Users bolt their tools to this last piece of a robot arm, so its outer face must follow ISO 9409-1-31.5-4-M5: a 40 mm h8 pilot, a 20 mm H7 recess, and four M5 and one 5 mm H7 pin hole on a 31.5 mm circle. Behind it turns a gear output 40 mm across, with a central recess 16 mm wide and 2.5 mm deep, eight M3 threads on a 32.5 mm circle starting at 22.5° from the pin, and a fixed 5 mm diamond pin at radius 15.75 mm that stands 14 mm proud and must still reach at least 4 mm into the tool. Tools are changed often and rinsed; they load the joint with up to 34 N m of tilt and 23 N m of twist, and 3,000 pieces a year are wanted.

Threads that are used again and again, and a pilot that must keep its size, call for steel. I turn C45, drill, tap and ream it, and plate it with nickel against rinse water.

The disc is 9 mm thick. That gives the M5 threads 1.8 diameters, and leaves 5 mm of the gear's pin for the tool, so one pin sets the angle of both. A 15.96 mm spigot, 2 mm long, centres the flange in the gear; the diamond pin only clocks it.

Eight M3 screws share the load. Tilt adds 4 × 34 / (8 × 0.0325) = 520 N to the worst one, well below a preload of about 1.7 kN. Friction holds 8 × 1,700 × 0.15 × 0.01625 = 33 N m against the 23 N m of twist.

Their heads are sunk 3.5 mm in 6 mm counterbores. These leave 0.75 mm of wall to the pilot's edge, so I make them no wider.

The model, in build123d:

```python
"""Tool flange."""

import math
from collections import namedtuple
from build123d import *

STOCK = 2
LEAD, BREAK = 0.5, 0.4  # lead-in chamfer, and the chamfer of a cut edge that a hand meets
SLIP = 0.04
PITCH = {3: 0.5, 4: 0.7, 5: 0.8, 6: 1, 8: 1.25, 10: 1.5, 12: 1.75}
CLEAR = {3: 3.4, 4: 4.5, 5: 5.5, 6: 6.6, 8: 9, 10: 11, 12: 13.5}
MARK_W = 2.5  # a zero mark on each side of every joint; a key of this width enters both at zero


def polar(r, degrees, about=(0, 0)):
    return about[0] + r * math.cos(math.radians(degrees)), about[1] + r * math.sin(math.radians(degrees))


def ring(circle, count, start=0):
    return tuple(polar(circle / 2, start + 360 * k / count) for k in range(count))


def lift(z):
    return Pos(0, 0, z)


Bolts = namedtuple("Bolts", "m points")
SHIM = 0.5  # a shim on the gear's input shaft; it doesn't touch the flange
Stage = namedtuple("Stage", "wave bore key spigot cap_t hub_d collar_d bearing bearing_z pilot pilot_z end_d end_z shim", defaults=(0,))
MAIN_STAGE = Stage((-19, -5), 14, 5, 4, 5, 34, 19.5, "6803", 1, "688", -34, 14, 22)
BEND_STAGE = Stage((-12, -5), 6, 2, 3.5, 2.5, 22, 12, "6800", -3.5, "684", -21, 8, 11)
ROLL_STAGE = BEND_STAGE._replace(collar_d=10, bearing="688", bearing_z=7.5, pilot_z=-20, end_d=6, end_z=39, shim=SHIM)
Gear = namedtuple("Gear", "size ratio flange_d flange_t body_d length hub_t bolts out_d out pin stage tube tilt grams sunk", defaults=(0,))
GEARS = {
    "J1": Gear(25, 80, 126, 10, 104, 36, 14, Bolts(5, ring(115, 12, 15)), 84, Bolts(6, ring(44, 12, 15)), (5, 34, 0), BEND_STAGE, (38, 28, 9), 400, 2100, 8.5),
    "J2": Gear(32, 80, 110, 10, 90, 58, 14, Bolts(5, ring(100, 12, 15)), 70, Bolts(8, ring(45, 8, 22.5)), (5, 30, 0), MAIN_STAGE, None, 250, 2100),
    "J3": Gear(25, 80, 93, 15, 72, 43, 14, Bolts(5, ring(83, 12, 15)), 54, Bolts(6, ring(34, 8, 22.5)), (5, 23, 0), MAIN_STAGE, None, 140, 1150),
    "J4": Gear(17, 50, 86, 8, 70, 32, 12, Bolts(4, ring(78, 8, 22.5)), 56, Bolts(4, ring(32, 8, 22.5)), (4, 23, 0), BEND_STAGE, (30, 20, 17.5), 124, 900),
    "J5": Gear(17, 80, 70, 3.5, 54, 26, 9, Bolts(3, ring(62, 6)), 40, Bolts(4, ring(32, 6, 30)), (4, -16, 0), BEND_STAGE, None, 60, 420),
    "J6": Gear(14, 50, 56, 22, 56, 25, 9, Bolts(3, ring(49, 6)), 40, Bolts(3, ring(32.5, 8, 22.5)), (4, 15.75, 0), ROLL_STAGE, None, 50, 340),
}
OUT_PILOT = 2
FLANGE_T = 9
ISO_PILOT, ISO_RECESS, ISO_RECESS_DEEP, ISO_BOLTS, ISO_PIN, ISO_PIN_AT = 40, 20, 4, Bolts(5, ring(31.5, 4, 45)), 5, ring(31.5, 1)
FLANGE_SPIGOT = 16


def straights(outline, grow=0):
    """The straights of a band laid anticlockwise round circles; one of negative radius presses in from outside."""
    found = []
    for a, b in zip(outline, outline[1:] + outline[:1]):
        normal = math.degrees(math.atan2(b[1] - a[1], b[0] - a[0]) - math.acos((a[2] - b[2]) / math.dist(a[:2], b[:2])))
        found.append((polar(a[2] + grow, normal, a), polar(b[2] + grow, normal, b)))
    return found


def band(outline, grow=0):
    """The face inside an outline."""
    lines = straights(outline, grow)
    with BuildSketch() as face:
        with BuildLine():
            for (start, end), (following, _) in zip(lines, lines[1:] + lines[:1]):
                TangentArc(end, following, tangent=Line(start, end) % 1)
        make_face()
    return face.sketch


def chamfered(profile):
    """The corners (r, z) of a turned profile; a third number chamfers that corner."""
    points = []
    for before, corner, after in zip(profile[-1:] + profile[:-1], profile, profile[1:] + profile[:1]):
        shares = [(other, corner[2] / math.dist(corner[:2], other[:2])) for other in (before, after)] if corner[2:] else [(corner, 0)]
        points += [tuple(corner[k] + (other[k] - corner[k]) * share for k in (0, 1)) for other, share in shares]
    return points


def revolved(profile):
    """A body of revolution about z."""
    with BuildPart() as piece:
        with BuildSketch(Plane.XZ):
            with BuildLine():
                Polyline(*chamfered(profile), close=True)
            make_face()
        revolve(axis=Axis.Z)
    return piece.part


Facing = namedtuple("Facing", "at outline wide island broken", defaults=(12, False, True))
Pad = namedtuple("Pad", "at points length width")  # spot faces, drawn out along x
Seat = namedtuple("Seat", "at d depth raw fit in_line lead", defaults=(False, False, True))
BackFace = namedtuple("BackFace", "at d depth bore")  # a seat for screw heads on the far side of a wall
Holes = namedtuple("Holes", "at points d depth")
Taps = namedtuple("Taps", "at points m depth fine", defaults=(None,))
Reamed = namedtuple("Reamed", "at points d depth")  # H7, for dowels
Mouths = namedtuple("Mouths", "at points d")  # the broken edges of holes that lie open
Groove = namedtuple("Groove", "at d width depth")  # a ring groove outside that diameter
Mark = namedtuple("Mark", "at length depth")  # a zero mark, along x


def pitch_of(taps):
    return taps.fine or PITCH[taps.m]


def pilot_depth(taps):
    return taps.depth + 2 * pitch_of(taps)


def cutters(f):
    """What a feature takes away."""
    if isinstance(f, Facing):
        face = band(f.outline, 7) - band(f.outline, -f.wide - 1) if f.island else band(f.outline, 7)
        return [f.at * Solid.extrude(face.face(), (0, 0, 4 * STOCK))]
    if isinstance(f, Seat):
        r = f.d / 2
        mouth = [(r, -LEAD), (r + LEAD, 0), (r, 0)] if f.fit and f.lead else []
        return [f.at * revolved([(0, -f.depth), (r, -f.depth), *mouth, (r, STOCK + 1), (0, STOCK + 1)])]
    if isinstance(f, BackFace):
        return [f.at * lift(-f.depth - 2 * STOCK) * Solid.make_cylinder(f.d / 2, 2 * STOCK)]
    if isinstance(f, Groove):
        return [f.at * revolved([(f.d / 2, -f.depth), (f.d / 2 + f.width, -f.depth), (f.d / 2 + f.width, 1), (f.d / 2, 1)])]
    if isinstance(f, Mark):
        return [f.at * lift(-f.depth) * Solid.extrude(band(((0, 0, MARK_W / 2), (f.length, 0, MARK_W / 2))).face(), (0, 0, f.depth + STOCK))]
    if isinstance(f, Pad) and f.length:
        tool = Solid.extrude(band(((-f.length / 2, 0, f.width / 2), (f.length / 2, 0, f.width / 2))).face(), (0, 0, 3 * STOCK))
    elif isinstance(f, Pad):
        tool = Solid.make_cylinder(f.width / 2, 6 * STOCK)
    elif isinstance(f, Holes):
        tool = lift(-f.depth) * Solid.make_cylinder(f.d / 2, f.depth + 1)
    elif isinstance(f, Mouths):
        tool = revolved([(0, -f.d / 2 - BREAK), (f.d / 2 + 2 * BREAK, BREAK), (0, BREAK)])
    elif isinstance(f, Reamed):
        r = f.d / 2
        tool = revolved([(0, -f.depth - 0.6), (r - 0.1, -f.depth - 0.6), (r - 0.1, -f.depth), (r, -f.depth), (r, 1), (0, 1)])
    else:
        r, core = f.m / 2, (f.m - pitch_of(f)) / 2
        tool = revolved([(0, -pilot_depth(f)), (core, -pilot_depth(f)), (core, -f.depth), (r, -f.depth), (r, 1), (0, 1)])
    return [f.at * Pos(x, y) * tool for x, y in f.points]


def machine(features):
    """Cuts the features from the piece that is being built."""
    add([tool for f in features for tool in cutters(f)], mode=Mode.SUBTRACT)


FLANGE_PROFILE = [(0, -FLANGE_T - OUT_PILOT), ((FLANGE_SPIGOT - SLIP) / 2, -FLANGE_T - OUT_PILOT, LEAD), ((FLANGE_SPIGOT - SLIP) / 2, -FLANGE_T), (ISO_PILOT / 2, -FLANGE_T),
                  (ISO_PILOT / 2, 0, LEAD), (ISO_RECESS / 2, 0, 0.3), (ISO_RECESS / 2, -ISO_RECESS_DEEP), (0, -ISO_RECESS_DEEP)]
FLANGE_HOLES = [Holes(Pos(), [(x, -y) for x, y in GEARS["J6"].out.points], CLEAR[3], FLANGE_T + 0.5), Taps(Pos(), ISO_BOLTS.points, ISO_BOLTS.m, FLANGE_T + 2),
                Reamed(Pos(), ISO_PIN_AT, ISO_PIN, FLANGE_T + 0.5), Mark(Pos(-ISO_PILOT / 2 - 2, 0), 1.5, 3)]
FLANGE_SINKS = FLANGE_HOLES[0]._replace(d=6, depth=3.5)  # the heads have more room than the shanks; a wider bore would thin the ISO pilot
profile = FLANGE_PROFILE
features = [*FLANGE_HOLES, FLANGE_SINKS]

with BuildPart() as piece:
    add(revolved(profile))
    if features:
        machine(features)

result = piece.part
```
